This part lies across the floor of a robot's hull and ties the fixings of the left and right track frames together, between end plates 440 mm apart. M10 screw heads, 22.3 mm across, sit on those plates 32 mm ahead of and behind its centreline and 46 mm above the floor, and must stay clear; its top carries a flat battery tray or cable clips, held by two M6 threaded bosses, 16 mm in diameter and 25 deep, set flush 80 mm to each side of the middle. A wheel on a stone puts a bending moment of up to 540 N m into either end; 360 are needed a year.

The screw heads leave 2 x 32 - 22.3 = 41.7 mm between them, so a 40 mm square tube is the largest common size that passes. With a 3 mm wall it sees 540 N m / 4,800 mm³ = 112 MPa. Counting the boss holes as empty at their full bevel raises that to about 170 MPa, still under the 235 of S235.

The tube is sawn square to 440 mm. Its top has two 16.25 mm holes for the bosses, bevelled to 20 mm so that the weld can be dressed flush and the tray lies flat.

The end plates close the tube, so an 8 mm vent in the middle of the top lets hot air out during welding and powder coating.

CAD program (build123d, mm):

```python
"""Cross member. Two threaded bosses are welded into its top and dressed flush, for battery straps or cable clips; a vent lies between them. The origin is in the middle of the tube, 20 mm above the floor; y runs along the tube, z up."""

from build123d import *

SIDES = (1, -1)  # left, right
HULL_W = 470
SHEET = 3
INNER_W = HULL_W - 2 * SHEET
TUBE, TUBE_WALL, TUBE_R = 40, 3, 4.5  # outer size, wall and outer corner radius
FLANGE_T = 12
CROSS_L, CROSS_HOLE_Y, CROSS_HOLE, CROSS_BEVEL_D = INNER_W - 2 * FLANGE_T, 80, 16.25, 20
VENT_D = 8


def tube_section(size, wall, radius, plane=Plane.XY):
    with BuildSketch(plane) as section:
        RectangleRounded(size, size, radius)
        RectangleRounded(size - 2 * wall, size - 2 * wall, radius - wall, mode=Mode.SUBTRACT)
    return section.sketch


with BuildPart() as member:
    extrude(tube_section(TUBE, TUBE_WALL, TUBE_R, Plane.XZ), amount=CROSS_L / 2, both=True)
    with Locations(*[(0, s * CROSS_HOLE_Y, TUBE / 2) for s in SIDES]):
        CounterSinkHole(CROSS_HOLE / 2, CROSS_BEVEL_D / 2, 2 * TUBE_WALL, counter_sink_angle=90)
    with Locations((0, 0, TUBE / 2)):
        Hole(VENT_D / 2, 2 * TUBE_WALL)

result = member.part
```
